A cover is needed for the electronics of a small indoor quadcopter, one per craft and 50,000 a year, that comes off without tools and stays on in knocks at 1 m/s. From the centre of the 2 mm cross axle (x along it, front toward −y, z up, in mm), it goes over a 28 square board at z 2.4 to 3.2, motor wires that reach radius 20, and lamp wires that arch to z 10.5, and it stays below propellers that sweep above z 13. It mates with four 2.5 square arms at 45° centred at z −3.6, with a frame ring of inner radius 18.6 between z −6.5 and −4.5, and with two 3 mm lamps that face forward at x ±5.8, z 5.

I mould a six-sided ABS shell with a 0.95 mm wall, 51.0 × 48.6 mm at its skirt. A deck at z 7.9 covers the board, and only the middle rises to 12.2, for the arch of lamp wires.

Four hooks hang from the roof and spring out under the frame's ring, with 0.55 mm of overlap. They are more than 13 mm long, so fitting strains them by about 1%, and a fingertip can push them back from below. Two fingers straddle each arm with 0.1 mm on each side; they keep the cover from turning or shifting, so the hooks only hold it down.

Slots for the axle are open at the skirt, so the cover lifts straight off with the axle in place. The lamps sit in 3.15 mm holes through thickened pads. These holes need one side slide and the hook barbs two more. Chevron ribs mark the deck.

CAD program (FreeCAD, mm):

```python
"""Canopy."""

import math
import FreeCAD as App
import Part
from FreeCAD import Vector

LEAD_IN = 0.3
DRAFT = 1
AXLE_D = 2
ARM_W = 2.5
ARM_Z = -3.6
FRAME_R = 20
FRAME_RING = (1.4, 2)
FRAME_Z = -6.5
CANOPY = [(-3.6, 25.7, 12.6, 24.3), (2, 25.3, 12.3, 23.8), (7.9, 20, 9.6, 19.8)]
DECK_RIB = (1, 0.35)
DECK_RIB_INSETS = (1.3, 3, 4.7)
DECK_RIB_GAP = 9
CROWN = (12.2, 12.6, 6.1, 12)
CANOPY_WALL = 0.95
CANOPY_CORNER = 1.4
FORK_R = (22.4, 25.1)
FORK_T = 1
FORK_Z = (-6.3, 1.2)
FORK_GAP = ARM_W + 0.2
HOOK_ANGLE = 17.5
HOOK_R = FRAME_R - FRAME_RING[0] - 0.05
HOOK_T = 1
HOOK_BARB = 0.6
HOOK_PLAY = 0.15
HOOK_Z = (-8.5, 7.2)
LAMP_X = 5.8
LAMP_Z = 5
LAMP_Y = -19.4
LAMP_D = 3
LAMP_HOLE_D = LAMP_D + 0.15


def lean(length, degrees=DRAFT):
    return length * math.tan(math.radians(degrees))


def polygon(points):
    return Part.makePolygon(points + points[:1])


def prism(points, direction):
    return Part.Face(polygon(points)).extrude(direction)


def around(shape, angle):
    return shape.rotated(Vector(0, 0, 0), Vector(0, 0, 1), angle)


def hexagon(z, side, front_x, front_y, inset=0, corner=0):
    slant = math.hypot(side - front_x, front_y)
    x = front_x - inset * (slant - side + front_x) / front_y
    y = front_y - inset
    side = side - inset * slant / front_y
    points = [Vector(side, 0, z), Vector(x, y, z), Vector(-x, y, z), Vector(-side, 0, z), Vector(-x, -y, z), Vector(x, -y, z)]
    if not corner:
        return polygon(points)
    arcs = []
    for i, point in enumerate(points):
        back = (points[i - 1] - point).normalize()
        ahead = (points[(i + 1) % 6] - point).normalize()
        half = back.getAngle(ahead) / 2
        setback = corner / math.tan(half)
        middle = (back + ahead).normalize() * (corner / math.sin(half) - corner)
        arcs.append((point + back * setback, point + middle, point + ahead * setback))
    edges = []
    for i, arc in enumerate(arcs):
        edges.append(Part.Arc(*arc).toShape())
        edges.append(Part.LineSegment(arc[2], arcs[(i + 1) % 6][0]).toShape())
    return Part.Wire(edges)


def lamp_pad(x):
    height = 4.8
    half_x, half_y = (LAMP_D + 1.8) / 2, (6 - lean(height)) / 2
    sections = []
    for rise in (0, height):
        dx, dy = half_x + lean(rise), half_y + lean(rise)
        y, z = LAMP_Y - 3, LAMP_Z - 2.4 + rise
        sections.append(polygon([Vector(x - dx, y - dy, z), Vector(x + dx, y - dy, z), Vector(x + dx, y + dy, z), Vector(x - dx, y + dy, z)]))
    return Part.makeLoft(sections, True, True)


def canopy_room():
    """The hollow under the canopy, less the pads that seat the lamps."""
    skirt, crease, deck = CANOPY
    roof, wall = deck[0] - CANOPY_WALL, CANOPY_WALL
    share = (roof - crease[0]) / (deck[0] - crease[0])
    shell = [hexagon(*skirt, inset=wall), hexagon(crease[0] - 0.3, *crease[1:], inset=wall), hexagon(roof, *(a + (b - a) * share for a, b in zip(crease[1:], deck[1:])), inset=1.3 * wall)]
    crown = [hexagon(roof, *CROWN[1:], inset=wall - 0.15), hexagon(CROWN[0] - wall, *CROWN[1:], inset=wall)]
    room = Part.makeLoft(shell, True, True).multiFuse([
        Part.makeLoft(crown, True, True),
        Part.Face(shell[0]).extrude(Vector(0, 0, FORK_Z[0] - skirt[0])),
    ])
    for x in (LAMP_X, -LAMP_X):
        room = room.cut(lamp_pad(x))
    return room


def canopy_notches():
    reach, edge, radius = CANOPY[0][1] + 1, CANOPY[0][0], AXLE_D / 2 + 0.2
    left, right = Vector(-reach, -radius, 0), Vector(-reach, radius, 0)
    slot = Part.Wire([
        Part.makePolygon([left, Vector(-reach, -AXLE_D / 2 - 0.35, edge), Vector(-reach, AXLE_D / 2 + 0.35, edge), right]),
        Part.Arc(right, Vector(-reach, 0, radius), left).toShape(),
    ])
    notches = Part.Face(slot).extrude(Vector(2 * reach, 0, 0))
    box = Part.makeBox(2.2, FORK_GAP, ARM_Z + ARM_W / 2 - edge, Vector(FORK_R[1] - 2.1 - 1.1, -FORK_GAP / 2, edge))
    return notches.multiFuse([around(box, angle) for angle in (45, 135, 225, 315)])


def canopy_fork():
    """Two fingers on the skirt's outside straddle the arm along x."""
    gap, (low, high) = FORK_GAP / 2, FORK_Z
    finger = [(gap + LEAD_IN, low), (gap + FORK_T - 0.1, low), (gap + FORK_T, CANOPY[0][0]), (gap + FORK_T - 0.08, high), (gap + 0.08, high), (gap, ARM_Z + ARM_W / 2), (gap, low + 0.8)]
    fingers = [prism([Vector(FORK_R[0], side * y, z) for y, z in finger], Vector(FORK_R[1] - FORK_R[0], 0, 0)) for side in (1, -1)]
    width = ARM_W + FORK_T
    slope = prism([Vector(FORK_R[1], -width, ARM_Z + 1.5), Vector(FORK_R[1], -width, high), Vector(FORK_R[0] + 0.2, -width, high)], Vector(0, 2 * width, 0))
    return [finger.cut(slope) for finger in fingers]


def canopy_hook():
    """Hangs from the roof and springs out under the frame's ring; a fingertip frees it from below."""
    back, tip, edge, under = HOOK_R - HOOK_T, HOOK_R + HOOK_BARB, CANOPY[0][0], FRAME_Z - HOOK_PLAY
    (low, high), half, draft = HOOK_Z, HOOK_T / 2, lean(HOOK_Z[1] - HOOK_Z[0], 0.6)
    profile = [(back, low), (HOOK_R - 0.2, low), (tip, under - 0.5), (tip, under), (HOOK_R, under), (HOOK_R, edge), (tip, edge), (tip + 0.1, high - 1.6), (back - draft, high)]
    hook = prism([Vector(x, -HOOK_T, z) for x, z in profile], Vector(0, 2 * HOOK_T, 0))
    front = [(-half, low), (half, low), (half + draft, high), (-half - draft, high)]
    return hook.common(prism([Vector(0, y, z) for y, z in front], Vector(FRAME_R, 0, 0)))


shell = [hexagon(*row, corner=CANOPY_CORNER) for row in CANOPY]
crown = [hexagon(CANOPY[2][0] - 0.2, *CROWN[1:], inset=-0.15, corner=0.6), hexagon(*CROWN, corner=0.6)]
fork, hook, room, notches = canopy_fork(), canopy_hook(), canopy_room(), canopy_notches()

canopy = Part.makeLoft(shell, True, True)
for z in (CANOPY[1][0], CANOPY[2][0]):
    canopy = canopy.makeFillet(1, [e for e in canopy.Edges if abs(e.CenterOfMass.z - z) < 0.01])

# Chevron ribs on the deck, at each side of the crown
deck_gap = Part.makeBox(2 * DECK_RIB_GAP, 2 * CANOPY[0][3], 3, Vector(-DECK_RIB_GAP, -CANOPY[0][3], CANOPY[2][0] - 1))
ribs = []
for inset in DECK_RIB_INSETS:
    outer, inner = [Part.Face(hexagon(*CANOPY[2], inset=i)).extrude(Vector(0, 0, DECK_RIB[1])) for i in (inset, inset + DECK_RIB[0])]
    ribs += outer.cut(inner).cut(deck_gap).Solids

crown = Part.makeLoft(crown, True, True)
crown = crown.makeFillet(0.35, [e for e in crown.Edges if abs(e.CenterOfMass.z - CROWN[0]) < 0.01])

forks = [around(finger, angle) for angle in (45, 135, 225, 315) for finger in fork]
canopy = canopy.multiFuse(ribs + [crown] + forks)
canopy = canopy.cut(room).cut(notches)
canopy = canopy.multiFuse([around(hook, start + turn) for start in (HOOK_ANGLE, -HOOK_ANGLE) for turn in (0, 180)])
for side in (1, -1):
    canopy = canopy.cut(Part.makeCylinder(LAMP_HOLE_D / 2, 6, Vector(side * LAMP_X, LAMP_Y + 0.3, LAMP_Z), Vector(0, -1, 0)))

result = canopy.removeSplitter()
Part.show(result)
```
